An underwater thruster's shaft leaves its oil-filled pod through two lip seals, and this part holds both so that they come out as one unit from the propeller's side. Measured outward from the floor of the pod's nose bore, there is an M20 x 1 thread from 1.5 to 6.5 mm and a 21 mm H7 bore from there to the mouth at 18 mm; the propeller hub starts at 19 mm. The shaft is 9.98 mm, turns at 2,700 rpm and passes right through. The seals are 10 x 16 x 5 in metal cases of 16.08 mm: one holds oil at up to 0.27 bar over the sea, the other keeps sand out, with grease between. The sea reaches 3 MPa, and neither lip may bear that. The yearly need is 400.

Metal-cased seals hold by their press fit, so the seats must keep their size: I turn the part from 316, the metal of the cases, and bore both seats to 16 mm H8. The inner seal faces the oil with its heel on a step, the outer one faces the sea with its heel on a 2.5 mm web, and a 14 mm room between them holds the grease.

If that room were shut, it would stay at surface pressure and put the whole depth on both lips. A 2.4 mm cutter therefore runs a flute past the outer seat, 0.4 mm deeper than the seat, which opens the grease to the sea. It still leaves 0.95 mm of metal under the O-ring grooves.

Outside, M20 x 1 at the inner end draws the part in and out. Two 1.5 mm O-rings seal the 20.95 mm land in its bore. Two slots in the outer face, 3.2 mm wide and 2 mm deep, take a tubular key.

CAD program (CadQuery, mm):

```python
"""Seal carrier. z runs outward along the shaft; the floor of the nose bore lies at z = 25."""

import cadquery as cq

NOSE_D = 23
NOSE_Z = 43
EDGE = 0.3  # broken edges
FIT = 0.05  # play of a spigot, taken off the shaft
GROOVE_W = 2
GROOVE_DEPTH = 1.15
SEAL_D = 16
SEAL_W = 5
SHAFT_HOLE_D = 10.3  # behind the outer seal: too close for the PTFE to creep in
CARRIER_Z = 25
NOSE_BORE = 21
CARRIER_M = 20
CARRIER_THREAD_Z, CARRIER_RELIEF, CARRIER_RELIEF_D = 31, 1.5, 18.4
CARRIER_GROOVES = [35, 38]  # the thread draws both O-rings out to the mouth
GREASE_D, WEB_Z, OUTER_SEAL_Z = 14, 33, 35.5  # grease between the lips; the web backs the outer seal
CARRIER_SLOT_W, CARRIER_SLOT_DEPTH = 3.2, 2  # for a tubular key
VENT_D, VENT_R, VENT_Z = 2.4, 7.2, 32.8  # a flute past the outer seal keeps the grease at sea pressure, so that neither lip bears the depth


def groove(d, bore, z):
    """An O-ring groove from z upward, in a spigot of diameter d."""
    return [(d, z), (bore - 2 * GROOVE_DEPTH, z), (bore - 2 * GROOVE_DEPTH, z + GROOVE_W), (d, z + GROOVE_W)]


def section(profile):
    """The half section of a round piece, to revolve about z."""
    return cq.Workplane("XZ").polyline([(d / 2, z) for d, z in profile]).close()


CARRIER_D, CARRIER_LAND_Z = NOSE_BORE - FIT, CARRIER_THREAD_Z + CARRIER_RELIEF
CARRIER_OUTSIDE = [(CARRIER_M - 1.4, CARRIER_Z), (CARRIER_M, CARRIER_Z + 0.7), (CARRIER_M, CARRIER_THREAD_Z), (CARRIER_RELIEF_D, CARRIER_THREAD_Z), (CARRIER_RELIEF_D, CARRIER_LAND_Z),
                   (CARRIER_D - 2 * EDGE, CARRIER_LAND_Z), (CARRIER_D, CARRIER_LAND_Z + EDGE), *(p for z in CARRIER_GROOVES for p in groove(CARRIER_D, NOSE_BORE, z)),
                   (CARRIER_D, NOSE_Z - EDGE), (CARRIER_D - 2 * EDGE, NOSE_Z)]
OUTER_SEAT = [(SEAL_D + 0.6, NOSE_Z), (SEAL_D, NOSE_Z - 0.8), (SEAL_D, OUTER_SEAL_Z), (SHAFT_HOLE_D, OUTER_SEAL_Z)]
INNER_SEAT = [(SEAL_D + 0.4, CARRIER_Z), (SEAL_D, CARRIER_Z + 0.6), (SEAL_D, CARRIER_Z + SEAL_W + EDGE), (GREASE_D, CARRIER_Z + SEAL_W + EDGE), (GREASE_D, WEB_Z), (SHAFT_HOLE_D, WEB_Z)]

slot = cq.Workplane("XY", origin=(0, 0, NOSE_Z)).rect(CARRIER_SLOT_W, NOSE_D).extrude(-CARRIER_SLOT_DEPTH)
vent = cq.Workplane("XY", origin=(0, VENT_R, VENT_Z)).circle(VENT_D / 2).extrude(NOSE_Z - VENT_Z)

carrier = (
    section(CARRIER_OUTSIDE + OUTER_SEAT + INNER_SEAT[::-1])
    .revolve(360, (0, 0, 0), (0, 1, 0))
    .cut(slot)
    .cut(vent)
)

result = carrier
```
